Behind the thin ABS skin of a robot's bumper, a stiff piece has to spread a 300 N knock into a flat metal plate, 184 mm wide, that carries the bumper's guides; each bumper has two, one low and one high, so 400 are needed a year. From the robot's vertical axis with the bumper out, the plate's front face lies 246 mm ahead with M4 screws coming through it 80 mm to each side, and the skin's inner face lies 268.5 mm ahead in the middle, gently crowned, with four upright hollows that press in 4 mm at 44 mm and 5 mm at 106 mm to each side. The bumper moves back 10 mm, and two castors that swing within 51 mm of points 188 mm ahead and 154 mm to each side must then stay clear.

The front edge must follow the skin, hollows included, or a knock dents the skin before the bar takes it. That is a flat outline, so I cut it from 12 mm ABS sheet with a router. ABS also bonds to the skin with the same adhesive.

The bar is 276 mm wide, so it backs the skin 46 mm past each end of the plate. If all 300 N land on the tip, the section at the plate's edge, about 16 mm deep and 12 mm high, sees some 25 to 30 MPa, still below the strength of ABS.

The back is straight and lies on the plate. Its outer corners are cut to a 54 mm radius round the castors, which leaves 3 mm with the bumper pushed in. Two 5 mm holes in the back take heat-set M4 inserts, because the screws would strip a thread in plastic.

The part in OpenSCAD (millimetres):

```openscad
// Bumper bar. Ahead is -y; the origin lies at half the bar's height, 13 ahead of the robot's axis with the bumper out.

$fn = 96;
eps = 0.01;

WALL = 2.5;  // formed covers
BODY_PLAN = [239, 262, 88, 1200, 2500];
INSERT_D = 5;  // heat-set, M4
INSERT_L = 8;
BUMPER_AHEAD = 13;
BUMPER_INSET = 4;
FLUTES = [[44, 12, 4], [106, 115, 5]];  // centre from the middle, radius, depth
BUMPER_TRAVEL = 10;  // the switches open after 1.5; the rest stops the robot from the 0.1 m/s at which it nears an obstacle
BAR_T = 12;
BAR_BACK = 233;
BAR_W = 276;
BAR_SCREW_X = 80;
CASTOR_X = 154;  // castor's axis, and the diameter cut round it; the wheel sweeps 102
CASTOR_Y = 188;
CASTOR_CUT = 108;
SIDES = [-1, 1];

BAND_Y = BODY_PLAN[1] - BUMPER_INSET;

function flute_centre(x, radius, depth) =
    let (crown = BODY_PLAN[4] - BUMPER_INSET)
    -(BAND_Y - crown + sqrt(crown * crown - x * x)) - radius + depth;

// The crowned front end of the body's plan, drawn in by inset.
module crowned_end(inset) {
    translate([0, BODY_PLAN[4] - BODY_PLAN[1]])
        circle(BODY_PLAN[4] - inset, $fn = 2400);
}

module bar_outline() {
    difference() {
        intersection() {
            crowned_end(BUMPER_INSET + WALL);
            translate([-BAR_W / 2, -BAR_BACK - 40])
                square([BAR_W, 40]);
        }
        for (f = FLUTES, s = SIDES)
            translate([s * f[0], flute_centre(f[0], f[1], f[2])])
                circle(f[1] + WALL, $fn = 360);
        for (s = SIDES)
            translate([s * CASTOR_X, BUMPER_AHEAD - BUMPER_TRAVEL - CASTOR_Y])
                circle(d = CASTOR_CUT, $fn = 360);  // pushed in, it still clears the castors
    }
}

difference() {
    linear_extrude(BAR_T, center = true)
        bar_outline();
    for (s = SIDES)
        translate([s * BAR_SCREW_X, -BAR_BACK + eps, 0])
            rotate([90, 0, 0])
                cylinder(d = INSERT_D, h = INSERT_L + 4 + eps);
}
```
